- Ties the left and right legs of a drone's landing gear together, so that they cannot splay on touchdown.
- Runs level between two legs whose axes are 586.5 mm apart at this height.
- Each end enters a plastic socket on the leg: 25.3 mm bore, its floor 27 mm from the leg's axis and its mouth 68 mm from it. The sockets can be cross-drilled to suit.
- Pull: up to 3.6 kN in a hard landing, repeated over the aircraft's life.
- Wet grass, mud and gravel.
- 100 pieces a year.

The sockets fix a 25 mm tube, 586.5 - 2 x 27 = 532.5 mm long. What remains is how to hold 3.6 kN. Friction in a plastic socket may creep away, so I drill the tube for two M5 bolts at each end, 14 and 29 mm in. Both lie inside the 41 mm of socket.

With a 1.5 mm wall the section is 111 mm², or 94 mm² at a bolt hole, and the pull gives 38 MPa. The bolts press on the holes at 3,600 / (2 x 2 x 5 x 1.5) = 120 MPa, which 6061-T6 carries. That bearing pressure, and not the tension, is the figure to watch in choosing the wall.

It is drawn tube, sawn to length, cross-drilled and anodised black. A bent one can be replaced with a saw and a drill.

The part in CadQuery (millimetres):

```python
"""Side tube. It stands along z with one end at the origin, 27 mm from that leg's axis; TIE_BOLT_R is measured from the leg's axis."""

import math
import cadquery as cq

SIDES = (1, -1)


def sin(angle):
    return math.sin(math.radians(angle))


CLEAR = {4: 4.5, 5: 5.5, 8: 9}
SKID_Y = 548
LEG_LEAN = 22
TIE_D = 25
TIE_WALL = 1.5
SIDE_AT = 680
SIDE_TEE_FLOOR = 27
SIDE_L = 2 * (SKID_Y - SIDE_AT * sin(LEG_LEAN) - SIDE_TEE_FLOOR)
TIE_BOLT_R = (41, 56)
SIDE_HOLES = [(0, SIDE_L / 2 + s * (SIDE_L / 2 + SIDE_TEE_FLOOR - r)) for s in SIDES for r in TIE_BOLT_R]

d = TIE_D
bore = TIE_D - 2 * TIE_WALL
length = SIDE_L
holes = SIDE_HOLES

tube = cq.Workplane("XY").circle(d / 2).circle(bore / 2).extrude(length)
bolts = cq.Workplane("YZ").pushPoints(holes).circle(CLEAR[5] / 2).extrude(d, both=True)

result = tube.cut(bolts)
```
